- Purpose: leads oil from a compressor's sump to the pump in its front cover, about 3 litres a minute.
- Datum: shaft axis and the cover's gasket face; "inward" is into the crankcase.
- Upper end: a 7.5 mm bore in the cover, with 10 mm for the tube. Its mouth is 57 mm below the axis and 16.5 mm inward. It points down and leans 25 degrees inward from vertical.
- Lower end: a bought strainer for 8 mm tube, 16 mm in diameter, reaching 45 mm past the tube's end. It must lie level, just clear of the sump floor, which is 102 mm below the axis.
- In the way: a heater well of 11 mm diameter, 102 mm below the axis, reaching 77.5 mm inward. The crank sweeps 57 mm round the axis.
- Hot oil, vibration, no bracket.
- Quantity: 6,000 a year.

The strainer has to lie beyond the heater well, so the tube goes over the well and then down. From the cover it bends 65 degrees to run level, 77 mm below the axis and clear of the crank. Two opposite bends of 35 degrees then lower it past the well's tip, with more than 5 mm to spare. It ends level, 92 mm below the axis, and the strainer's underside hangs 2 mm over the floor.

All three bends lie in one plane with one radius of 16 mm, twice the tube's diameter, so one bending tool makes them.

I use mild steel tube, 7.94 mm outside with a 0.9 mm wall. The 6.1 mm bore carries 3 l/min at 1.7 m/s.

The upper end is ground to 7.53 mm over 10 mm. That gives 0.03 mm of press fit in the cover, which holds the tube without a thread or bracket. About 0.7 mm of wall remains there.

The part in OpenSCAD (millimetres):

```openscad
// Pickup tube. The origin is the mouth of the cover's bore; z runs down out of the bore, 25 degrees off vertical, and the tube first bends toward -y, which is inward.

$fn = 96;
eps = 0.01;

PICKUP_TILT = 25;
PICKUP_D = 7.938;
PICKUP_WALL = 0.9;
PICKUP_IN = 10;
PICKUP_RUNS = [[22, 90 - PICKUP_TILT], [25, -35], [16, 35]];  // straights and bends, over the heater well and down to the floor
PICKUP_BEND_R = 16;
PICKUP_TAIL = 12;
PICKUP_SEAT = 7.5;
PICKUP_GRIP = 0.03;  // the tube's end is ground to a press fit
BEND_STEP = 2;  // degrees per facet along a bend

function along(heading) = [cos(heading), sin(heading)];

// Stations [[y, z], heading] from the run i to the end of the tail
function pickup_runs(at, heading, over, i = 0) =
    i == len(PICKUP_RUNS)
    ? [[at + (PICKUP_TAIL + over) * along(heading), heading]]
    : let (
        straight = PICKUP_RUNS[i][0],
        angle = PICKUP_RUNS[i][1],
        side = sign(angle),
        steps = ceil(abs(angle) / BEND_STEP),
        start = at + straight * along(heading),
        centre = start + side * PICKUP_BEND_R * along(heading + 90),
        bend = [
            for (k = [0 : steps])
                let (h = heading + angle * k / steps)
                [centre - side * PICKUP_BEND_R * along(h + 90), h]
        ]
    )
    concat(bend, pickup_runs(bend[steps][0], heading + angle, over, i + 1));

// The whole path, lengthened by over at both ends
function pickup_path(over = 0) =
    concat([[[0, -PICKUP_IN - over], 90]], pickup_runs([0, -PICKUP_IN], 90, over));

// Round bar of diameter d along the path
module sweep(d, path) {
    n = $fn;
    last = (len(path) - 1) * n;
    points = [
        for (station = path)
            let (across = along(station[1] - 90))
            for (i = [0 : n - 1])
                let (
                    a = 360 * i / n,
                    p = station[0] + d / 2 * sin(a) * across
                )
                [d / 2 * cos(a), p[0], p[1]]
    ];
    sides = [
        for (k = [0 : len(path) - 2], i = [0 : n - 1])
            let (j = (i + 1) % n)
            [k * n + j, k * n + i, (k + 1) * n + i, (k + 1) * n + j]
    ];
    polyhedron(
        points = points,
        faces = concat(
            [[for (i = [0 : n - 1]) i]],
            sides,
            [[for (i = [n - 1 : -1 : 0]) last + i]]
        ),
        convexity = 6
    );
}

module sleeve(bore, d, long) {
    linear_extrude(long)
        difference() {
            circle(d = d);
            circle(d = bore);
        }
}

module tube() {
    difference() {
        sweep(PICKUP_D, pickup_path());
        sweep(PICKUP_D - 2 * PICKUP_WALL, pickup_path(eps));
        translate([0, 0, -PICKUP_IN - eps])
            sleeve(PICKUP_SEAT + PICKUP_GRIP, PICKUP_D + 1, PICKUP_IN + eps);
    }
}

tube();
```
